This disc closes the open side of a small fan impeller and spins with it at up to 25,000 rpm.

Heights run from the shroud's inner face, positive toward the blades. The impeller is glass-filled nylon, 62 mm across. Its nine blades are 1.2 mm thick, and their edges reach 0.5 mm below the datum. Each blade's centre line is an arc through radius 13 mm at 0 degrees, 22 mm at 36 degrees and 29.5 mm at 62 degrees.

On the other side a fixed inlet tube, 21.6 mm outside, reaches into the shroud's eye from a floor at -2.7 mm. Air that slips back between tube and eye is lost suction, but they must never touch.

The joint has to hold all nine blades and centre the disc on them. The air is damp. Volume is 100,000 a year.

Nine blade edges have to be joined at once, with nothing left to come loose at 25,000 rpm, so the shroud is welded on by ultrasound. That asks for the impeller's own material, PA6 with 30 per cent glass, injection moulded.

The disc is flat, 62 mm across and 1.5 mm thick, which leaves 1.2 mm above the floor. Nine grooves, 0.5 mm deep and 1.35 mm wide, take the blades' edges with 0.075 mm on each side. They centre the disc before the weld, and 1 mm of material remains under them.

Along each groove runs a ridge, 0.35 mm wide at its foot and 0.3 mm high. It touches the blade first, melts, and lets the edge sink to the groove's floor. With 0.1 mm at its top its section is 0.068 mm², and the gaps beside the blade hold 0.075 mm², so the melt stays in the groove. A foot 0.6 mm wide would make the section 0.105 mm². The rest would be squeezed out as flash, which could break off at speed.

The eye is 22.6 mm across, so the gap round the inlet tube is 0.5 mm: small enough to limit the leak, with room for run-out.

CAD program (CadQuery, mm):

```python
"""Impeller shroud."""

import math

import cadquery as cq

IMPELLER_D = 62
IMPELLER_EYE = 22.6
SHROUD_T = 1.5
BLADES = 9
BLADE_T = 1.2
BLADE_SEAT = 0.5
BLADE_WAY = [(13, 0), (22, 36), (29.5, 62)]
RIDGE_W, RIDGE_H = 0.35, 0.3  # energy director of the ultrasonic welds; its melt fits in the gaps beside the blade


def blade(way, t, z):
    """The section of a groove or ridge that follows a blade through places (radius, angle)."""
    points = [
        cq.Vector(r * math.cos(math.radians(angle)), r * math.sin(math.radians(angle)), 0)
        for r, angle in way
    ]
    arc = cq.Edge.makeThreePointArc(*points)
    centre = arc.arcCenter()
    across = [(p - centre).normalized() * (t / 2) for p in points]
    outer = [p + a for p, a in zip(points, across)]
    inner = [p - a for p, a in zip(points, across)]
    start = points[0] - arc.tangentAt(0) * (t / 2)
    end = points[2] + arc.tangentAt(1) * (t / 2)
    return (
        cq.Workplane("XY", origin=(0, 0, z))
        .moveTo(outer[0].x, outer[0].y)
        .threePointArc((outer[1].x, outer[1].y), (outer[2].x, outer[2].y))
        .threePointArc((end.x, end.y), (inner[2].x, inner[2].y))
        .threePointArc((inner[1].x, inner[1].y), (inner[0].x, inner[0].y))
        .threePointArc((start.x, start.y), (outer[0].x, outer[0].y))
        .close()
    )


# Its grooves centre it on the blades, and a ridge in each melts into the blade's edge
shroud = (
    cq.Workplane("XY")
    .circle(IMPELLER_D / 2)
    .circle(IMPELLER_EYE / 2)
    .extrude(-SHROUD_T)
)
groove = blade(BLADE_WAY, BLADE_T + 0.15, 0).extrude(-BLADE_SEAT)
ridge = cq.Workplane(
    obj=cq.Solid.makeLoft(
        [
            blade(BLADE_WAY, RIDGE_W, -BLADE_SEAT).val(),
            blade(BLADE_WAY, 0.1, RIDGE_H - BLADE_SEAT).val(),
        ],
        True,
    )
)
for i in range(BLADES):
    turn = (0, 0, 0), (0, 0, 1), i * 360 / BLADES
    shroud = shroud.cut(groove.rotate(*turn)).union(ridge.rotate(*turn))

result = shroud
```
